Half of an exoskeleton's 50 kg load hangs from each shoulder bar, and this fitting joins the load's strap to the bar. The bar's nose is 16 mm wide and slopes 35° downward to the front, with two M5 threads in its flat upper face, 7 and 20 mm behind the tip, which is the datum; the strap is 25 mm webbing, 1.5 mm thick, looped round an edge of the fitting far enough ahead of the tip to hang free. The pull is 25 kg, or 295 N in a step, straight down; the strap moves all day, in rain and dust, and 100 fittings are needed a year.

A flat plate is enough, because the nose already gives the slope. It is 3 mm stainless 304, cut by laser. A moving strap would soon wear through anodising, but bare stainless has no coating to lose.

The plate reaches 22 mm past the tip. A slot of 28 × 6 mm takes the webbing and leaves a 5 mm bar for its loop. Across the plate the pull is 295 × cos 35° = 242 N. Beside the slot, 8.5 mm from the bar's middle, two strips of about 6 mm carry it: 242 × 8.5 / 18 = 114 MPa, against a yield of about 205.

Two 5.5 mm holes, 13 mm apart on the centreline, keep the fitting from turning on the nose. The plate runs on behind them to a second, wider opening of 24 × 38 mm. Its outer corners are rounded to 5 mm. Tumbling smooths the cut edges that the webbing rubs on, and passivating restores the surface.

CAD program (CadQuery, mm):

```python
"""Shoulder fitting. X runs forward from the plate's rear edge, and Z = 0 is at half its thickness; the tip of the bar's nose lies under X = FITTING_LAP."""

import cadquery as cq

FITTING_L, FITTING_LAP, FITTING_T, FITTING_HOLES = 78, 56, 3, [(36, 0), (49, 0)]
CLEAR = {2: 2.4, 2.5: 2.9, 3: 3.4, 4: 4.5, 5: 5.5, 6: 6.6, 10: 11}


def both_sides(points):
    """An outline that is symmetric about X, from its upper half."""
    return [(x, -y) for x, y in points] + points[::-1]


def window(x, length, width, radius):
    """A cutter for a rounded rectangular opening centred at x."""
    return cq.Workplane("XY").box(length, width, FITTING_T).edges("|Z").fillet(radius).translate((x, 0, 0))


result = (
    cq.Workplane("XY")
    .workplane(offset=-FITTING_T / 2)
    .polyline(both_sides([(0, 23), (FITTING_LAP - 4, 23), (FITTING_L, 18)]))
    .close()
    .extrude(FITTING_T)
    .edges("|Z")
    .fillet(5)
    .cut(window(17, 24, 38, 2))
    .cut(window(FITTING_L - 8, 6, 28, 1.5))
    .faces(">Z")
    .workplane(origin=(0, 0, 0))
    .pushPoints(FITTING_HOLES)
    .hole(CLEAR[5])
)
```
